Finger and thumb turn this knob every day to wind a pocket watch, with about 10 N mm, and now and then force it to 40 N mm. It sits on a Ø1.4 stem, whose shoulder is the datum; beyond it come 0.2 of plain Ø1.2 and then an M1.2 × 0.2 thread, which runs to 2.4. The knob's foot turns in a cup that opens from Ø3.5 at 0.1 below the shoulder to Ø5.5 at 1.4 above it. The chain's bow swings about a cross axis 0.8 above the shoulder, its wire 6.9 from that axis, and a 3 mm hook must pass between wire and knob at any angle. It should look like gold and resist sweat. The shop moulds small parts in steel, but can't cast brass this small. Yearly need: 5,000.

At Ø5.6 the rim needs 10/2.8 = 3.6 N for normal winding, an easy finger force. The farthest point of the knob is about 3.4 from the bow's axis, which leaves 3.5 for the hook.

Twenty-two rounded ribs give the grip. Cutting them one by one on 5,000 crowns is slow, so the crown is moulded with them in stainless steel 316 and then gilt. The form is widest 2.2 above the foot and narrows both ways, so the mould parts there and each half draws off along the axis.

The lower part follows the cup with about 0.1 of clearance, which keeps lint out without rubbing. The M1.2 hole is tapped 2.7 deep, 0.3 past the stem's end, so the stem can't bottom in it. The hole is blind, with about 1 mm of metal left over it. The hole's mouth is bored out to Ø1.25, 0.25 deep, to take the stem's plain Ø1.2. Threaded right from the foot, the hole would jam there on its first thread, and the foot would stop 0.2 short of the shoulder. With the mouth it seats, and bears on the shoulder between Ø1.25 and Ø1.4.

CAD program (CadQuery, mm):

```python
"""Crown. z runs outward along the stem; the foot, and the stem's shoulder under it, stand at z = 22."""

from math import cos, radians, sin
import cadquery as cq


def at(r, angle):
    return r * cos(radians(angle)), r * sin(radians(angle))


CROWN_ROWS, FLUTES = [(22, 1.65), (22.6, 2.25), (23.4, 2.65), (24.2, 2.8), (25, 2.55), (25.5, 1.85), (25.75, 0.7)], 22
M12 = 1.2
STEM_THREAD = (22.2, 24.4)
CROWN_TAPPED = STEM_THREAD[1] + 0.3
MOUTH_D, MOUTH_DEPTH = 1.25, 0.25  # clears the plain 1.2 between the stem's shoulder and its thread

sections = []
for z, r in CROWN_ROWS:
    section = cq.Workplane("XY", origin=(0, 0, z)).moveTo(*at(0.92 * r, 0))
    for a in (360 * k / FLUTES for k in range(FLUTES)):
        section = section.threePointArc(at(r, a + 180 / FLUTES), at(0.92 * r, a + 360 / FLUTES))
    sections.append(section.close().val())

crown = cq.Workplane(obj=cq.Solid.makeLoft(sections))

bore = (
    cq.Workplane("XY", origin=(0, 0, CROWN_ROWS[0][0]))
    .circle(M12 / 2)
    .extrude(CROWN_TAPPED - CROWN_ROWS[0][0])
)

mouth = cq.Workplane("XY", origin=(0, 0, CROWN_ROWS[0][0])).circle(MOUTH_D / 2).extrude(MOUTH_DEPTH)

result = crown.cut(bore).cut(mouth)
```
